To steer, a pool robot couples one track's pinion either to a turning hub or to fixed dogs. This part makes the change: it slides on the pinion's acetal hexagon, which widens from 12.75 mm across flats at the hub to 13.2 mm at the fixed dogs. From the hub's face as datum, the fixed face lies at 21.6 mm. On each stand six dogs, 3.2 mm high and 23° wide, between radii of 11.5 and 15.8 mm. A steel fork, 2.28 mm thick with a 22 mm gap, starts at 6.3 mm and moves 7 mm toward the fixed dogs, with 8 N out and 4 N back. Torque reaches 1.95 N m, in sandy pool water. Annual need: 20,000.

The part has to leave one set of dogs before it meets the other, and be carried across by a weak fork. I give it six dogs on each face, matching the neighbours. They overlap by about 3 mm at either end of travel. On the way out they let go after 3.0 mm and meet the fixed ones after 3.7 mm.

At 23° wide, two dogs leave 14° free in each 60° pitch, so they find their gaps when the motor rocks. Each takes 1.95 / (6 × 0.01375) = 24 N, under 3 MPa on the flanks between their chamfers.

The fork runs in a groove 20 mm in diameter and 2.9 mm wide, 0.3 mm clear on each side. The bore is 13.3 mm across flats at the hub's end and widens with the hexagon, so it stays loose throughout.

Glass-filled PBT is stiff, takes up little water and is unlike the acetal it slides on. The mould's halves form the dogs, and two slides form the groove.

The part in CadQuery (millimetres):

```python
"""Sliding dog. It slides on the steering pinion's hexagon; the fork lies in its groove.

Its axis is x. The hub's face lies at x = 101.42, and that of the fixed dogs, the backstop, at x = 123."""

import math
import cadquery as cq

DRAFT = 1
FINE_DRAFT = 0.6  # bores, ribs and deep walls
RUN_PLAY = 0.3
SLEEVE_HEX = 13
DOGS, DOG_ARC, DOG_R0, DOG_R1, DOG_H, DOG_PLAY = 6, 23, 11.5, 16, 3.2, 0.2  # 24 N on each dog at the current limit, under 3 MPa
WEB_T = 2.6
GROOVE_D = 20
FORK_T, FORK_PLAY, STROKE = 2.28, 0.3, 7  # the play is on each side of the fork
DOG_TRAVEL = STROKE - FORK_PLAY  # it has left the hub before it meets the backstop
STOP_FLOOR_X = 123
DOG_X1 = STOP_FLOOR_X - DOG_PLAY - DOG_TRAVEL - DOG_H  # the outer and the inner face of the sliding dog, at rest
DOG_X0 = DOG_X1 - 2 * (WEB_T + FORK_PLAY) - FORK_T


def slope(degrees):
    return math.tan(math.radians(degrees))


def polar(r, degrees):
    return r * math.cos(math.radians(degrees)), r * math.sin(math.radians(degrees))


def dogs():
    """A ring of square dogs that stand on the face at DOG_X1, and point along x."""
    lean = DOG_H * slope(DRAFT)
    r0, r1 = DOG_R0, DOG_R1 - 0.2
    ring = (
        cq.Workplane("XZ")
        .polyline([(DOG_X1, r0), (DOG_X1, r1), (DOG_X1 + DOG_H, r1 - lean), (DOG_X1 + DOG_H, r0 + lean)])
        .close()
        .revolve(360, (0, 0, 0), (1, 0, 0))
    )
    wedge = (
        cq.Workplane("YZ", origin=(DOG_X1, 0, 0))
        .polyline([polar(r, side * DOG_ARC / 2) for r, side in ((5, -1), (20, -1), (20, 1), (5, 1))])
        .close()
        .extrude(DOG_H, taper=FINE_DRAFT)
    )
    dog = ring.intersect(wedge).faces(">X").edges().chamfer(0.3)
    return [dog.rotate((0, 0, 0), (1, 0, 0), 360 * k / DOGS) for k in range(DOGS)]


r, inner, outer = GROOVE_D / 2, DOG_X0 + WEB_T, DOG_X1 - WEB_T
body = (
    cq.Workplane("XY")
    .polyline([
        (DOG_X0, 0), (DOG_X0, DOG_R1), (inner - 0.1, DOG_R1), (inner, r),
        (outer, r), (outer + 0.1, DOG_R1), (DOG_X1, DOG_R1), (DOG_X1, 0),
    ])
    .close()
    .revolve(360, (0, 0, 0), (1, 0, 0))
    .edges(cq.selectors.RadiusNthSelector(0))
    .fillet(0.6)
)

for dog in dogs():
    body = body.union(dog).union(dog.mirror("YZ", ((DOG_X0 + DOG_X1) / 2, 0, 0)))

across = SLEEVE_HEX + RUN_PLAY
length = DOG_X1 - DOG_X0
bore = (
    cq.Workplane("YZ", origin=(DOG_X0, 0, 0))
    .polygon(6, 2 * across / math.sqrt(3))
    .workplane(offset=length)
    .polygon(6, 2 * (across + 2 * length * slope(FINE_DRAFT)) / math.sqrt(3))
    .loft(ruled=True)
)

result = body.cut(bore)
```
